Twenty-one of these links, joined by 1.5 mm steel pins, form one track of a toy tank. The track runs round three toothed wheels on fixed axles. The datum is the line through a link's two pins.

- Measured from pin to pin, the path round the wheels is 523 mm. There is no tensioner, and the track must stay taut.
- The wheels have 96 teeth of module 0.6, 58.8 mm over the tips and 8 mm wide, on a rim 9 mm wide. One turn carries eight links, and a link on a wheel has its pin line 30.1 mm from the axle.
- The track must not wander off the rims in a turn. Hubs reach 17.5 mm from the axle beside the rim.
- Neighbouring links bend 45° in running.
- Pull: 17 N. Push from the teeth: 12 N.
- The vehicle's side plate is 16.8 mm from the wheels' mid-plane.
- It must grip hard indoor floors, and any link must be replaceable with a punch.
- 210,000 a year.

With fixed axles the link itself has to be the spring, so it is TPU, which also grips the floor. I mould it at 24.6 mm pitch. With 0.1 mm of hinge play pulled out, 21 links measure 518.7 mm, and the path stretches them by about 4.3 mm.

A 9.6 mm tongue enters a 9.8 mm notch in the next link. The pin turns in the tongue's 1.7 mm bore and grips in the outer knuckles' 1.3 mm bores, so it stays in yet can be punched out. Beside the pin the tongue keeps 2.3 × 9.6 mm = 22 mm², or 0.8 MPa at 17 N.

Nine ribs, 1.2 mm high, take the teeth. Four lugs stand 6.5 mm from the inner face, 9.6 mm apart across the rim, and end about 4 mm clear of the hubs. Two chevrons, 1.2 mm high, form the tread.

The link is 30 mm wide. Its mould parts in the plane of the pins, with a slide on each side for the bores and the cones at their mouths.

The model, in CadQuery:

```python
"""Track link. Its own pin lies on Y, the next link's at x = LINK_PITCH; the tread faces +z."""

import math
import cadquery as cq

LEAD_IN = 0.3
MODULE = 0.6
LINK_W = 30
LINK_T = 4
LINK_PITCH = 24.6  # as moulded; the wheels take up the hinges' play and stretch each link by 0.2, which keeps the track taut
TONGUE_W, NOTCH_X, SHOULDER_X, LINK_CORNER = 9.6, 3.5, 21.6, 1.2
CHEVRON_TIPS, CHEVRON_W, CHEVRON_H, CHEVRON_REACH = (24.6, 16.2), 4, 1.2, 13.5
LUG_GAP, LUG_Y, LUG_R, LUG_TIP_R, LUG_H = 9.4, 6.6, 3.2, 1.7, 6.5
RACK_RIBS, RACK_X, RACK_ROOT, RACK_H, RIB_BASE, RIB_TIP = 9, 12.45, 0.7, 1.2, 1.25, 0.45
PIN_D = 1.5
KNUCKLE_BORE = 1.3
HINGE_PLAY = 0.2  # beside the tongue and round the pin
NOTCH_W, TONGUE_BORE = TONGUE_W + HINGE_PLAY, PIN_D + HINGE_PLAY


def tan(degrees):
    return math.tan(math.radians(degrees))


half, middle = LINK_T / 2, LINK_PITCH / 2
bullet = (
    cq.Sketch()
    .polygon([(0, 0), (0, -LUG_H), (LUG_TIP_R, -LUG_H), (LUG_R, 0), (0, 0)])
    .vertices("<Y and (not <X)")
    .fillet(LUG_TIP_R)
)
lug_side = cq.Plane(origin=(0, TONGUE_W / 2 - LUG_Y, 0), xDir=(1, 0, 0), normal=(0, 1, tan(4)))
lug = (
    cq.Workplane("XZ")
    .placeSketch(bullet)
    .revolve(360, (0, 0, 0), (0, 1, 0))
    .intersect(cq.Workplane(lug_side).rect(4 * LUG_H, 4 * LUG_H).extrude(2 * LUG_H))
)

link = (
    cq.Workplane("XY")
    .box(SHOULDER_X + half, LINK_W, LINK_T, centered=(False, True, True))
    .edges("|Z")
    .fillet(LINK_CORNER)
    .union(cq.Workplane("XY").box(LINK_PITCH + LINK_T, TONGUE_W, LINK_T, centered=(False, True, True)))
    .cut(cq.Workplane("XY").box(NOTCH_X + half, NOTCH_W, LINK_T, centered=(False, True, True)))
    .translate((-half, 0, 0))
)
# round knuckles
link = link.intersect(
    cq.Workplane("XZ").center(middle, 0).slot2D(LINK_PITCH + LINK_T, LINK_T).extrude(LINK_W, both=True)
)
# chevrons
inner = CHEVRON_REACH - CHEVRON_W / 2
chevron = [
    (0, 0),
    (-CHEVRON_REACH, CHEVRON_REACH),
    (-CHEVRON_W - inner, inner),
    (-CHEVRON_W, 0),
    (-CHEVRON_W - inner, -inner),
    (-CHEVRON_REACH, -CHEVRON_REACH),
]
for x in CHEVRON_TIPS:
    link = link.union(
        cq.Workplane("XY", origin=(x, 0, half)).polyline(chevron).close().extrude(CHEVRON_H, taper=8)
    )
# the rack that the wheels' teeth drive, sunk between the lugs
rack = [(0, -RACK_ROOT - half), (0, -RACK_ROOT)]
for i in range(RACK_RIBS):
    x = RACK_X + (i - (RACK_RIBS - 1) / 2) * math.pi * MODULE
    rack += [
        (x - RIB_BASE / 2, -RACK_ROOT),
        (x - RIB_TIP / 2, -RACK_ROOT - RACK_H),
        (x + RIB_TIP / 2, -RACK_ROOT - RACK_H),
        (x + RIB_BASE / 2, -RACK_ROOT),
    ]
rack += [(SHOULDER_X, -RACK_ROOT), (SHOULDER_X, -RACK_ROOT - half)]
link = link.cut(cq.Workplane("XZ").polyline(rack).close().extrude(TONGUE_W / 2, both=True))
for turn in (0, 180):
    for x in (-LUG_GAP / 2, LUG_GAP / 2):
        link = link.union(
            lug.translate((x, LUG_Y, 0)).rotate((0, 0, 0), (0, 0, 1), turn).translate((middle, 0, -half))
        )
# the pins' bores, with a cone at each mouth
for x, bore, width in ((0, KNUCKLE_BORE, LINK_W), (LINK_PITCH, TONGUE_BORE, TONGUE_W)):
    for plane, way in (("XZ", -1), ("ZX", 1)):
        link = (
            link.copyWorkplane(cq.Workplane(plane, origin=(x, way * width / 2, 0)))
            .pushPoints([(0, 0)])
            .cskHole(bore, bore + 2 * LEAD_IN, 90, depth=width / 2)
        )

result = link
```
